Design the right rear corner of a welded cabinet frame for indoor switchgear. Measure from the outer rear corner at the floor: x inward, y forward, z up, in mm.

- Top at z 2,090, under the roof's rim.
- Two rear rails, z 88 to 148 and 2,030 to 2,090, meet it at x 56.
- The skirt (z 0 to 170) and a side rail (z 2,030 to 2,090) meet it at y 56.
- The equipment rack is held by M6 screws from outside at y 23, z 300, 1,100 and 1,900.
- Side panel: M5 screws at y 40, z 180, 1,100 and 2,020.
- Back panel: M5 screws at x 42, z 175, 795, 1,415 and 2,035. The one at z 1,415 also earths the panel.
- A lifting block is welded inside the side wall, y 15 to 41, above z 2,033.
- Load: 3.5 kN. On an uneven floor two diagonal feet may carry all 600 kg, and about 60 % of that lies at the rear.
- Yearly need: 200.

Rails arrive from two directions, each 56 mm from the corner, so a plain angle of 56 × 56 mm meets them all. It is folded once from 2 mm steel sheet over the full 2,090 mm, then welded into the frame and powder coated.

Both panels are screwed on from outside, where no nut can be held behind them. Their seven M5 threads are therefore in the post itself. Each runs through a collar drawn 2 mm inward, which makes 4 mm of thread, or five turns. The sheet alone would give only two and a half. All seven threads are plugged while the frame is coated: powder would jam them, and the one at x 42, z 1,415 has to earth the back panel through bare metal. Punching suits this, because holes and collars are made on one machine before the fold.

The rack's three screws pass 6.6 mm holes in the side wall.

The weakest section is at z 1,100, where a rack hole and a panel thread lie side by side. About 198 mm² remain: 3,500/198 = 18 MPa, which is little for this steel. So slender a post would buckle first. About its weak axis the angle has 55³ × 2/12 = 27,700 mm⁴, so with only its ends held it buckles at π² × 210,000 × 27,700/2,090² = 13 kN, nearly four times the load.

The model, in OpenSCAD:

```openscad
// Right rear post. The origin is its outer rear corner at the floor; the finished post runs inward along -x and forward along -y.

$fn = 96;

eps = 0.01;

FRAME = 2;
BEND_RADIUS = 2;
CLEAR_6 = 6.6;
WIDTH = 800;
DEPTH = 520;
HEIGHT = 2120;
HALF = WIDTH / 2;
ROOF_RIM = 30;
FRAME_TOP = HEIGHT - ROOF_RIM;
FOOT_WIDTH = 56;
SILL_TOP = 150;
HEAD_UNDER = 2050;
MIDDLE = (SILL_TOP + HEAD_UNDER) / 2;
SIDE_Y = 290;
SIDE_SCREW_U = 190;
SIDE_SCREW_VS = [-920, 0, 920];
BACK_PANEL = [WIDTH - 2 * FRAME, 1970];
BACK_SCREW_U = 358;
BACK_SCREW_VS = [-930, -310, 310, 930];
BACK_Z = FRAME_TOP - BACK_PANEL[1] / 2;
UPRIGHT_Y = 497;
UPRIGHT_SCREW_ZS = [300, MIDDLE, 1900];
SCREW = 5;
COLLAR = 2;  // drawn for threads

side_points = [for (v = SIDE_SCREW_VS) [SIDE_Y + SIDE_SCREW_U - DEPTH, MIDDLE + v]];
back_points = [for (v = BACK_SCREW_VS) [HALF - BACK_SCREW_U, BACK_Z + v]];
upright_points = [for (z = UPRIGHT_SCREW_ZS) [UPRIGHT_Y - DEPTH, z]];

// Cylinders along x, at points in (y, z).
module along_x(d, points, start, end) {
    for (p = points)
        translate([start, p[0], p[1]])
            rotate([0, 90, 0])
                cylinder(d = d, h = end - start);
}

// Cylinders along y, at points in (x, z).
module along_y(d, points, start, end) {
    for (p = points)
        translate([p[0], start, p[1]])
            rotate([-90, 0, 0])
                cylinder(d = d, h = end - start);
}

function arc(c, r, from, to, steps = 24) =
    [for (i = [0:steps]) let (a = from + (to - from) * i / steps)
        c + r * [cos(a), sin(a)]];

// The section of sheet folded square at the corner.
module folded(t, width, radius) {
    centre = [radius + t, -radius - t];
    polygon(concat(
        [[width, 0]],
        arc(centre, radius + t, 90, 180),
        [[0, -width], [t, -width]],
        arc(centre, radius, 180, 90),
        [[width, -t]]
    ));
}

module left_rear_post() {
    difference() {
        union() {
            linear_extrude(FRAME_TOP)
                folded(FRAME, FOOT_WIDTH, BEND_RADIUS);
            // Each tapped hole has a collar drawn out of the back of the sheet.
            along_x(SCREW + FRAME, side_points, FRAME / 2, FRAME + COLLAR);
            along_y(SCREW + FRAME, back_points, -FRAME - COLLAR, -FRAME / 2);
        }
        along_x(CLEAR_6, upright_points, -eps, FRAME + eps);
        along_x(SCREW, side_points, -eps, FRAME + COLLAR + eps);
        along_y(SCREW, back_points, -FRAME - COLLAR - eps, eps);
    }
}

mirror([1, 0, 0])
    left_rear_post();
```
